Eight hundred of these a year form the core of the small load wheels in a stacker's legs. The wheel turns on a fixed 20 mm axle, on two 6204 bearings (20 × 47 × 14 mm) whose outer faces are 35 mm either side of the wheel's middle, with a 27 mm round spacer between their inner rings. A polyurethane tread of 80 mm outside diameter is moulded on the piece and must not creep along it. The pocket in the leg is 80 mm wide. A wheel normally carries about 3.7 kN, but 7.5 kN when it crosses a floor joint alone, at 1.3 m/s on dry floors.

The load travels round the outer rings as the wheel turns, so those rings need a tight fit. The seats are bored to M7, about 46.99 mm, and 14 mm deep, one from each end. Between them the bore drops to 41 mm. That leaves shoulders 42 mm apart for the outer rings, and room for the spacer.

Two 6204 bearings hold about 13 kN standing, well over 7.5.

The body is turned from C45 tube, 64 mm outside and 70 mm long. This leaves 8.5 mm of steel round the bearings and 8 mm for the tread, and 5 mm to each side of the pocket.

Three grooves, 6 mm wide and 1.5 deep, lock the tread against side forces, so the bond does not work alone. They lie between the bearing seats, where the wall is thickest.

The model, in build123d:

```python
"""Load hub."""

from build123d import *

Y = (0, 1, 0)
NZ = (0, 0, -1)
LOAD_W = 70
LOAD_HUB_D = 64


def outline(corners):
    """A flat outline through corners (x, y), or (x, y, radius) where they are rounded."""
    with BuildSketch() as sketch:
        Polygon(*[c[:2] for c in corners], align=None)
        for x, y, radius in (c for c in corners if len(c) == 3):
            fillet(sketch.vertices().sort_by_distance((x, y, 0))[0], radius)
    face = sketch.face()
    return face if face.normal_at().Z > 0 else -face


def spin(profile, axis=Axis.Z, mode=Mode.ADD):
    """Revolves a profile of (radius, height) corners about z, or about x."""
    plane = Plane.XZ if axis == Axis.Z else Plane((0, 0, 0), x_dir=Y, z_dir=NZ)
    revolve(plane * outline(profile), axis, mode=mode)


BEARING_6204 = (20, 47, 14)
HUB_HALF, HUB_SEAT = LOAD_W / 2, LOAD_W / 2 - BEARING_6204[2]
LOAD_HUB_OUT = [(LOAD_HUB_D / 2 - 0.5, HUB_HALF), (LOAD_HUB_D / 2, HUB_HALF - 0.5), (LOAD_HUB_D / 2, 0.5 - HUB_HALF), (LOAD_HUB_D / 2 - 0.5, -HUB_HALF)]
HUB_SEAT_R = BEARING_6204[1] / 2 - 0.007  # M7
LOAD_HUB_IN = [(HUB_SEAT_R + 0.5, HUB_HALF), (HUB_SEAT_R, HUB_HALF - 0.5), (HUB_SEAT_R, HUB_SEAT), (20.5, HUB_SEAT)]
TYRE_KEY_Z, TYRE_KEY_W, TYRE_KEY_D = (-21, -3, 15), 6, LOAD_HUB_D - 3


def groove(d0, d1, z, width):
    spin([(d0 / 2, z), (d1 / 2, z), (d1 / 2, z + width), (d0 / 2, z + width)], mode=Mode.SUBTRACT)


with BuildPart() as hub:
    spin([*LOAD_HUB_OUT, *[(r, -z) for r, z in LOAD_HUB_IN], *LOAD_HUB_IN[::-1]])
    for z in TYRE_KEY_Z:
        groove(TYRE_KEY_D, LOAD_HUB_D + 1, z, TYRE_KEY_W)

result = hub.part
```
